A robot's base needs a hard stop that still lets it turn a full half-turn each way, so the stop hangs from a pivot and swings 15° to either side. The pivot is a level 16 mm shoulder screw. Measured from its axis, the pocket round the stop is 43 mm wide along the screw and 74 mm across, ends 25 mm above, and backs the stop with its lower edge about 60 mm below. A fixed lug, whose top is 122 mm below, pushes the stop aside and then blocks it; the floor there is 155 mm below. The drive can press with 17 kN. In a runaway the stop should give way near 60 kN, before pocket and lug do. Yearly need: 400, in a dusty hall.

I want a piece that survives a push from the drive and bends in a real overrun. A plain round bar of C45 does both, and any replacement behaves the same if its steel is bought to the same yield.

It is 40 mm across and 163 mm long. The lower end reaches 145 mm below the pivot, which gives 23 mm of overlap with the lug and leaves 10 mm above the floor. The lug then pushes about 74 mm below the pocket's edge. At 17 kN that bends the bar to about 200 MPa, well under its yield. It gives way fully when 40³/6 mm³ yields at about 400 MPa, which is near 58 kN. C45 bar can yield at 305 MPa when normalised and at over 500 MPa when cold-drawn, which would be 44 or 72 kN. So the order must ask for bar with a certified yield of 370 to 450 MPa, which keeps the limit between 53 and 65 kN.

The top ends 18 mm above the pivot, so its corner clears the pocket's roof at 15°. The cross hole is 16.5 mm, loose enough to hang freely despite dust. The pin is turned, cross-drilled and zinc-plated.

The model, in build123d:

```python
"""Stop pin, upright on z, which counts up from the robot's floor; the pivot's axis lies along x at z = 298."""

from collections import namedtuple
from math import acos, radians, sin, tan
from build123d import *

Seat = namedtuple("Seat", "side at d top floor core lead", defaults=(0, 0))  # round recess; core: cast opening; lead: chamfer of a fit
Flat = namedtuple("Flat", "side box top floor cutter lead", defaults=(0,))  # milled face or slot
Holes = namedtuple("Holes", "side at d top depth pitch reamed point", defaults=(0, False, 0))  # tapped if it has a pitch; point: the drill's, where it matters
Slot = namedtuple("Slot", "side at d top depth length turn lead")  # for a dowel of diameter d, which it locates across only
Undercut = namedtuple("Undercut", "side d top floor core")  # recess behind a narrower bore
Turned = namedtuple("Turned", "start outside inside grooves threads", defaults=((), (), ()))
STOCK = 3  # how far outside a hole's mouth its cutter starts
EDGE = 0.5  # chamfer of turned edges
DRILL_POINT = 140
CENTRE = [(0, 0)]


def sign(side):
    return 1 if side[0] == "+" else -1


STOP_PIVOT = 298
STOP_PIN = Turned(153, [(40, STOP_PIVOT + 18)])
PIVOT_D = 16
PIVOT_AT = (0, STOP_PIVOT)
STOP_PIN_CUTS = [Holes("+X", [PIVOT_AT], PIVOT_D + 0.5, 20, 42)]
AXES = {"X": Vector(1, 0, 0), "Y": Vector(0, 1, 0), "Z": Vector(0, 0, 1)}
CUT = Mode.SUBTRACT


def across(axis, at):
    """The sketch plane across an axis."""
    return {"X": Plane.YZ.offset(at), "Y": Plane.XZ.offset(-at), "Z": Plane.XY.offset(at)}[axis[-1]]


def point(axis, at, uv=(0, 0)):
    return across(axis, at).from_local_coords(tuple(uv))


def facing(side, at=0.0, uv=(0, 0), turn=0.0):
    """The place of a round piece whose own z points to that side."""
    return Plane(point(side, at, uv), across(side, 0).x_dir, AXES[side[1]] * sign(side)).location * Rot(0, 0, turn)


def outline(corners):
    """A polygon; corners with a third number are rounded."""
    runs = []
    for before, corner, after in zip([corners[-1], *corners], corners, [*corners[1:], corners[0]]):
        here = Vector(corner[:2])
        if len(corner) == 2:
            runs.append([here])
            continue
        back, on = (Vector(before[:2]) - here).normalized(), (Vector(after[:2]) - here).normalized()
        half, r = acos(back.dot(on)) / 2, corner[2]
        runs.append([here + back * (r / tan(half)), here + (back + on).normalized() * (r / sin(half) - r), here + on * (r / tan(half))])
    edges = []
    for run, following in zip(runs, [*runs[1:], runs[0]]):
        edges += [Edge.make_three_point_arc(*run)] if len(run) == 3 else []
        edges.append(Edge.make_line(run[-1], following[0]))
    return Face(Wire(edges))


def box_corners(box, r=0):
    u0, v0, u1, v1 = box
    return [(u, v, r) if r else (u, v) for u, v in ((u0, v0), (u1, v0), (u1, v1), (u0, v1))]


def inset(corners, by):
    """The same polygon, drawn in all round."""
    points = [Vector(c[:2]) for c in corners]
    way = 1 if sum(a.cross(b).Z for a, b in zip(points, [*points[1:], points[0]])) > 0 else -1
    moved = []
    for before, here, after, corner in zip([points[-1], *points], points, [*points[1:], points[0]], corners):
        m, n = (Vector(0, 0, way).cross(v).normalized() for v in (here - before, after - here))
        new = here + (m + n) * (by / (1 + m.dot(n)))
        moved.append((new.X, new.Y, *(max(r - by, 3) for r in corner[2:])))
    return moved


def lofted(axis, rows, mode=Mode.ADD):
    return loft([across(axis, at) * outline(corners) for at, corners in rows], ruled=True, mode=mode)


def turned_at(axis, profile, at):
    """A profile of (radius, place along the axis), turned about that axis at each point."""
    with BuildPart(mode=Mode.PRIVATE) as body:
        revolve(Plane.XZ * outline(profile), Axis.Z)
    return [facing("+" + axis[-1], 0, uv) * body.part for uv in at]


def revolved(axis, profile, at=CENTRE, mode=Mode.ADD):
    add(turned_at(axis, profile, at), mode=mode)


def drill_size(holes):
    return round((holes.d - holes.pitch - 0.2 * holes.reamed) * 20) / 20


def drill_depth(holes):
    return holes.depth + 2 * holes.pitch + holes.reamed


def swept_by(cut):
    """The solids that the cutters of a seat, a flat, a slot or some holes sweep."""
    up = sign(cut.side)
    if isinstance(cut, Flat):
        u0, v0, u1, v1 = cut.box
        with BuildSketch(across(cut.side, cut.floor), mode=Mode.PRIVATE) as field:
            with Locations(((u0 + u1) / 2, (v0 + v1) / 2)):
                if min(u1 - u0, v1 - v0) > cut.cutter:
                    RectangleRounded(u1 - u0, v1 - v0, cut.cutter / 2)
                else:
                    SlotOverall(max(u1 - u0, v1 - v0), cut.cutter, rotation=90 * (v1 - v0 > u1 - u0))
        solids = [extrude(field.sketch, abs(cut.top - cut.floor) + 0.5, AXES[cut.side[1]] * up, mode=Mode.PRIVATE)]
        if cut.lead:
            mouth = box_corners(cut.box, cut.cutter / 2)
            solids.append(lofted(cut.side, [(cut.top - up * (cut.lead + 0.5), inset(mouth, 0.5)), (cut.top + up * 0.5, inset(mouth, -cut.lead - 0.5))], Mode.PRIVATE))
        return solids
    if isinstance(cut, Slot):
        with BuildSketch(across(cut.side, cut.top - up * cut.lead), mode=Mode.PRIVATE) as slot:
            with Locations(cut.at):
                SlotOverall(cut.length, cut.d, rotation=cut.turn)
        out = AXES[cut.side[1]] * up
        return [extrude(slot.sketch, cut.depth - cut.lead, -out, mode=Mode.PRIVATE), extrude(slot.sketch, cut.lead + 0.5, out, taper=-45, mode=Mode.PRIVATE)]
    if isinstance(cut, Undercut):
        return turned_at(cut.side, box_corners((0, cut.top, cut.d / 2, cut.floor)), CENTRE)
    if isinstance(cut, Seat):
        r, over = cut.d / 2, cut.top + up * 0.5
        mouth = [(r + cut.lead + 0.5, over), (r, cut.top - up * cut.lead)] if cut.lead else [(r, over)]
        return turned_at(cut.side, [(0, over), *mouth, (r, cut.floor), (0, cut.floor)], cut.at)
    r, core, over, end = cut.d / 2, drill_size(cut) / 2, cut.top + up * STOCK, cut.top - up * drill_depth(cut)
    step = [(r, cut.top - up * cut.depth), (core, cut.top - up * cut.depth)] if core < r else []
    return turned_at(cut.side, [(0, over), (r, over), *step, (core, end), (0, end - up * core / tan(radians((cut.point or DRILL_POINT) / 2)))], cut.at)


def machined(cuts):
    """Takes seats, flats and holes out of the part that is being built."""
    add([solid for cut in cuts for solid in swept_by(cut)], mode=CUT)


def contour(start, steps):
    """(radius, z) along the outside or the inside of a round piece."""
    points = []
    for d, end in steps:
        first, last = d if isinstance(d, tuple) else (d, d)
        points += [p for p in ((first / 2, start), (last / 2, end)) if p not in points[-1:]]
        start = end
    return points


def section(piece):
    """The half section of a round piece, outside and inside, with its square edges chamfered."""
    outside = contour(piece.start, piece.outside)
    loop = outside + contour(piece.start, piece.inside or [(0, outside[-1][1])])[::-1]
    sides = [], []
    for k, (before, here, after) in enumerate(zip([loop[-1], *loop], loop, [*loop[1:], loop[0]])):
        a, b = Vector(here) - Vector(before), Vector(after) - Vector(here)
        edge = here[0] > 0 and min(a.length, b.length) > 2.4 * EDGE and a.normalized().cross(b.normalized()).Z > 0.99
        ends = [Vector(here) - a.normalized() * EDGE, Vector(here) + b.normalized() * EDGE] if edge else [Vector(here)]
        sides[k >= len(outside)].extend((round(p.X, 4), round(p.Y, 4)) for p in ends)
    return sides[0], sides[1][::-1]


def lathed(piece):
    """Revolves a round piece about z, and cuts its bores and grooves."""
    outside, inside = section(piece)
    revolved("Z", [(0, outside[0][1]), *outside, (0, outside[-1][1])])
    bore = []
    for r, z in [*inside, (0, 0)]:
        if r:
            bore.append((r, z))
        elif bore:
            revolved("Z", [(0, bore[0][1]), *bore, (0, bore[-1][1])], mode=CUT)
            bore = []
    for d, start, end in piece.grooves:
        revolved("Z", box_corners((d / 2, start, d / 2 + 4, end)), mode=CUT)


with BuildPart() as pin:
    lathed(STOP_PIN)
    machined(STOP_PIN_CUTS)

result = pin.part
```
